A small video-piloted aircraft needs a cover over its nose that lifts off by hand to reach the pilot's camera. x runs aft from the nose tip, z up from the ground, in mm.

- It continues the body's lines: top at z 40.5 at the tip, about z 93 at x 110, where the body is about 100 wide.
- It sits on the lower body along a seam from z 32 at x 0 to z 43 at x 110. Behind it the upper body's face leans aft by 2°.
- The lower body has magnets, 6 x 3, at (94, ±38.5), and round holes, 7.1 across at the seam, 5.5 deep and narrowing by 5°, at (66, ±33).
- Camera: lens 12 across on the axis z 32, reaching forward to x 0.5, body 14 square from x 17.5 to 27.5, in a six-sided plate 1.5 thick, 30 wide at the axis, 12 wide at top and bottom and 18 high, whose rear face is at x 17.5.
- The lens needs a free view.
- It meets the ground first in a bad landing. 10,000 a year.

The nose takes the first knock, so I make the cover a thick cap of expanded polypropylene, moulded in a steam chest. It is hollowed from below but keeps roughly 13 to 19 mm of foam over the hollow. Above the lens opening the foam thins to 3.5 mm at the very tip, just where the first knock lands. For that the top line starts at z 42, 1.5 mm above the brief's, and the shoulders beside it rise with it; by x 13 it is back at the body's z 50.5. The brief's z 40.5 would leave 2 mm over the opening, too little for the beads to fill soundly, and as the lens itself reaches z 38, even the tightest opening would leave only 2.5 mm. This departs from the brief, so I ask the lead engineer to agree to the higher tip before the mould is made. A 3 mm vent opens the hollow.

Two tapered pegs, about 7 mm across and 5 mm long, drop into the body's holes and take the side loads. The magnets only have to hold the cover down, and their pockets match those below. The rear face stands 0.3 mm off the body and leans with it, so the cover lifts without rubbing.

The seam passes close to the lens axis. The cover therefore forms the upper half of a 13 mm lens opening and of a tapered slot for the camera's plate. Closing the cover traps the plate, and lifting it frees the camera without a screw.

CAD program (build123d, mm):

```python
"""Nose cover."""

import functools
import math
from bisect import bisect
from itertools import accumulate
from build123d import *

LENGTH = 710
SEAM = 43  # height of the glued seam between the fuselage halves, and of the motor's axis
DRAFT, LEAST_DRAFT = 2, 1
GAP = 0.3  # between foam pieces that come apart
GLUE = 0.05
CHINE = [(0, 10.5, 32), (13, 20, 33.3), (25, 26.5, 34.5), (42, 34.5, 36.2), (60, 40.5, 38), (83, 46, 40.3), (106, 49.5, 42.4), (130, 51.5, SEAM),
         (209, 55.5, SEAM), (254, 61, SEAM), (300, 69.5, SEAM), (346, 80.5, SEAM), (360, 84.5, SEAM), (369, 89, SEAM), (375.5, 94, SEAM),
         (378.5, 99, SEAM), (380, 106, SEAM), (383, 118, SEAM), (389, 127, SEAM), (400, 130, SEAM), (LENGTH, 130, SEAM)]
BACK = [(0, 42, 4, 41.8, 7, 40.5, 9, 38.9, 36.5, 34.5),  # high enough for 3.5 mm of foam over the lens opening
        (13, 50.5, 7.5, 50, 13, 47.5, 17, 43.5, 41, 38),
        (42, 67.5, 14, 66.5, 23, 60, 29, 54, 49, 43.5),
        (83, 85, 21, 84, 31, 75, 38.5, 65, 58, 50),
        (134, 98, 26, 97, 36, 86, 43.5, 73, 64, 54),
        (190, 108, 28, 107.5, 38.5, 92, 47.5, 76, 65, 54),
        (260, 112, 29, 111.5, 40, 93, 49.5, 75, 59, 49),
        (330, 108, 29, 107, 41, 91, 52, 70, 53, 47),
        (372, 102.5, 29, 101, 43, 85, 57, 66, 50, 46.5),
        (380, 101.5, 29, 100, 44, 83.5, 60, 65, 49.5, 46),
        (390, 100, 29, 98, 45, 82, 65, 64, 50.5, 49),
        (417, 95.5, 28, 93, 48, 78.5, 73, 64, 54.5, 54),
        (460, 89.5, 27, 87.5, 50, 76, 75, 65, 56.5, 56.5),
        (540, 79, 25, 77.5, 48, 69, 73, 58, 52, 52),
        (612, 70.5, 20, 69.5, 40, 61, 63, 51, 44.5, 44.5),
        (660, 66.5, 14, 66, 28, 56, 46, 47.5, 44.5, 44.5),
        (690, 63.5, 12, 63, 23, 52, 32, 45, 44.5, 44.5),
        (LENGTH, 61.5, 11, 61, 18, 51, 20, 44.5, 44.5, 44.5)]
BELLY = [(0, 23.5, 4, 23.7, 7, 25, 9, 26.6, 28, 29.5),
         (13, 19.5, 7.5, 19.8, 13, 22, 17, 25, 27, 29.5),
         (42, 16.5, 13, 16.8, 23, 20, 29, 24, 27.5, 31.5),
         (83, 15.5, 16, 15.8, 30, 19.5, 38.5, 25, 29.5, 35),
         (134, 15, 17, 15.3, 32, 19, 43.5, 26, 31, 37),
         (260, 14, 18, 14.3, 34, 18.5, 49, 27, 34, 39),
         (330, 13, 18, 13, 36, 18, 53, 27, 36.5, 40),
         (372, 12, 18, 12, 38, 17, 58, 27, 38.5, 40.5),
         (380, 12, 18, 12, 38, 17, 60, 28, 39, 41),
         (390, 11.5, 18, 11.5, 39, 17, 65, 30, 38.5, 39.5),
         (417, 11, 19, 11, 42, 17, 73, 32, 36.5, 36.5),
         (460, 11, 19, 11, 43, 17, 75, 32, 35, 35),
         (540, 13, 19, 13, 42, 19.5, 73, 35, 37.5, 37.5),
         (612, 18, 16, 18, 36, 26, 63, 39, 41.5, 41.5),
         (660, 21.5, 14, 22, 28, 32, 46, 40, 41.5, 41.5),
         (690, 23.5, 12, 24, 23, 34, 32, 41, 41.5, 41.5),
         (LENGTH, 24.5, 11, 25, 18, 35, 20, 41.5, 41.5, 41.5)]
ROOT_LE = 380
NOSE_END = 110  # rear seam of the nose cover
LENS_Z, LENS_HOLE = 32, 13
NOSE_VENT, NOSE_VENT_D = (97, 15), 3
NOSE_HOLLOW = [(31, 42, 9, 6), (55, 59, 20, 11), (80, 71, 27, 15), (NOSE_END + 8, 74, 30, 20)]
PEG_H = 5
NOSE_PEG, NOSE_PEG_D = (66, 33), 7
MAGNET_AT, MAGNET_D, MAGNET_H = (94, 38.5), 6, 3
CAMERA_X = 17.5
CAMERA_W = 14
CAMERA_L = 10
CAMERA_PLATE, CAMERA_PLATE_T = (15, 6, 9), 1.5


def tan(angle):
    return math.tan(math.radians(angle))


def faired(rows, x):
    """The row at x, on fair curves that pass through the given rows and never overshoot them."""
    k = min(max(bisect([row[0] for row in rows], x) - 1, 0), len(rows) - 2)
    step = rows[k + 1][0] - rows[k][0]
    t = (x - rows[k][0]) / step

    def slope(i, column):
        near = [(b[column] - a[column], b[0] - a[0]) for a, b in zip(rows[max(i - 1, 0):], rows[max(i - 1, 0) + 1:i + 2])]
        (rise_a, run_a), (rise_b, run_b) = near[0], near[-1]
        if rise_a * rise_b <= 0:
            return 0
        return 3 * (run_a + run_b) / ((run_a + 2 * run_b) * run_a / rise_a + (2 * run_a + run_b) * run_b / rise_b)

    return (x, *((1 + 2 * t) * (1 - t) ** 2 * rows[k][c] + t * (1 - t) ** 2 * step * slope(k, c)
                 + t * t * (3 - 2 * t) * rows[k + 1][c] + t * t * (t - 1) * step * slope(k + 1, c) for c in range(1, len(rows[0]))))


def between(a, b, x):
    """The row at x on the straight line through rows a and b."""
    return tuple(u + (v - u) * (x - a[0]) / (b[0] - a[0]) for u, v in zip(a, b))


def guided(points):
    """A cubic spline drawn by its guide points."""
    n = len(points) - 3
    return Edge.make_bspline(points, [0, 0, 0, *range(n + 1), n, n, n], 3)


def rectangle(x0, x1, y0, y1, radius=0):
    return [(x0, y0, radius), (x1, y0, radius), (x1, y1, radius), (x0, y1, radius)]


def outline(points):
    """A sketch through corners (x, y) or (x, y, radius)."""
    with BuildSketch() as sketch:
        Polygon(*[p[:2] for p in points], align=None)
        for x, y, *radius in points:
            if radius and radius[0]:
                fillet(sketch.vertices().sort_by_distance((x, y, 0))[0], radius[0])
    return sketch.sketch


def drafted(points, z0, z1, draft=DRAFT, grow=0):
    """An outline at z0, grown by grow, and drawn to z1; it narrows on its way by draft."""
    way = 1 if z1 > z0 else -1
    with BuildPart() as block:
        with BuildSketch(Plane((0, 0, z0), (1, 0, 0), (0, 0, way))):
            add(outline([(x, way * y, *r) for x, y, *r in points]))
            if grow:
                offset(amount=grow, kind=Kind.INTERSECTION)
        extrude(amount=abs(z1 - z0), taper=draft)
    return block.part


def peg(at, d, z0, z1, draft=DRAFT):
    """A round pin of diameter d at z0 that narrows toward z1."""
    high = abs(z1 - z0)
    return Solid.make_cone(d / 2, d / 2 - high * tan(draft), high, Plane((*at, z0), z_dir=(0, 0, z1 - z0)))


def rod(d, start, end):
    way = Vector(end) - Vector(start)
    return Solid.make_cylinder(d / 2, way.length, Plane(start, z_dir=way))


def profile_along_y(points, y0, y1):
    """A side outline (x, z), drawn from y0 to y1."""
    return Solid.extrude(Face(Wire.make_polygon([(x, y0, z) for x, z in points])), (0, y1 - y0, 0))


def fuselage_section(x):
    _, wide, mid = faired(CHINE, x)
    back, belly = faired(BACK, x), faired(BELLY, x)
    edge = min(back[-1] - mid, mid - belly[-1]) / 2

    def guides(row, way):
        _, centre, y1, z1, y2, z2, y3, z3, inner, outer = row
        return [(y1 / 2, centre), (y1, z1), (y2, z2), (y3, z3), (y3 + 0.5 * (wide - y3), inner), (y3 + 0.85 * (wide - y3), outer), (wide - 0.2, mid + way * edge)]

    side = [(0, belly[1]), *guides(belly, -1), (wide + 0.1, mid), *reversed(guides(back, 1))]
    return Wire([guided([(x, y, z) for y, z in [*side, (0, back[1]), *((-y, z) for y, z in reversed(side))]])])


@functools.cache
def skin():
    """The fuselage's outer body, lofted through sections that lie closest where the chine turns."""
    fine = [k / 10 for k in range(10 * LENGTH + 1)]
    marks = [(x, 1.5 * faired(CHINE, x)[1], 60 * math.atan((x - ROOT_LE) / 15)) for x in fine]
    run = [0, *accumulate(math.dist(a, b) for a, b in zip(marks, marks[1:]))]
    count = 64
    return Solid.make_loft([fuselage_section(fine[min(bisect(run, run[-1] * k / count - 1e-6), len(fine) - 1)]) for k in range(count + 1)])


def under_seam():
    """All that lies under the seam, which dips to the lens along the nose cover."""
    nose = between((0, LENS_Z), (NOSE_END, SEAM), -60)
    return profile_along_y([nose, (NOSE_END, SEAM), (LENGTH + 60, SEAM), (LENGTH + 60, -60), (-60, -60)], -200, 200)


def seam_z(x):
    return min(between((0, LENS_Z), (NOSE_END, SEAM), x)[1], SEAM)


def mirrored_points(points):
    return [(x, side * y) for x, y in points for side in (1, -1)]


def across(x0, x1, half, radius=0):
    return rectangle(x0, x1, -half, half, radius)


def hollow(rows, z):
    """A room with sloping walls, open downward at z."""
    return Solid.make_loft([Wire.make_polygon([(x, -low, z), (x, low, z), (x, high, ceiling), (x, -high, ceiling)]) for x, ceiling, low, high in rows], ruled=True)


def plate_slot(x1, thick, sizes, z, way):
    """The tapered slot that takes one half of a six-sided plate."""
    wide, narrow, high = sizes
    ease = high * tan(LEAST_DRAFT)
    levels = [(z - way * 3, wide + GLUE + 3 * (wide - narrow) / high, 0.15), (z + way * (high + GLUE), narrow + GLUE, 0.1 - ease)]
    return Solid.make_loft([Wire.make_polygon([(x, y, level) for x, y, _ in across(x1 - thick - play, x1 + play, half)]) for level, half, play in levels], ruled=True)


def behind_nose(gap=0):
    """All that lies behind the nose cover's seam, which leans aft."""
    lean = lambda z: NOSE_END - gap + (z - SEAM) * tan(DRAFT)
    return profile_along_y([(lean(-60), -60), (LENGTH + 70, -60), (LENGTH + 70, 200), (lean(200), 200)], -210, 210)


def camera_seat(way):
    return [rod(LENS_HOLE, (-2, 0, LENS_Z), (CAMERA_X - 0.5, 0, LENS_Z)),
            plate_slot(CAMERA_X, CAMERA_PLATE_T, CAMERA_PLATE, LENS_Z, way),
            drafted(across(CAMERA_X - 0.7, CAMERA_X + CAMERA_L + 8, CAMERA_W / 2 + 1), LENS_Z - way * 6, LENS_Z + way * (CAMERA_W / 2 + 0.5))]


def magnet_pockets(way):
    z = seam_z(MAGNET_AT[0])
    return [peg(at, MAGNET_D + 0.2, z - way, z + way * MAGNET_H, LEAST_DRAFT) for at in mirrored_points([MAGNET_AT])]


@functools.cache
def nose_body():
    with BuildPart() as body:
        add(skin())
        add(behind_nose(GAP), mode=Mode.SUBTRACT)
        add(under_seam(), mode=Mode.SUBTRACT)
        add([peg(at, NOSE_PEG_D + 0.2, seam_z(at[0]) + 1, seam_z(at[0]) - PEG_H, 5) for at in mirrored_points([NOSE_PEG])])
    return body.part


def nose_outside():
    return [peg(NOSE_VENT, NOSE_VENT_D + 0.3, 95, 68, LEAST_DRAFT)]


def nose_inside():
    return [hollow(NOSE_HOLLOW, LENS_Z - 2), *camera_seat(1), *magnet_pockets(1)]


with BuildPart() as cover:
    add(nose_body())
    for room in (*nose_outside(), *nose_inside()):
        add(room, mode=Mode.SUBTRACT)

result = cover.part
```
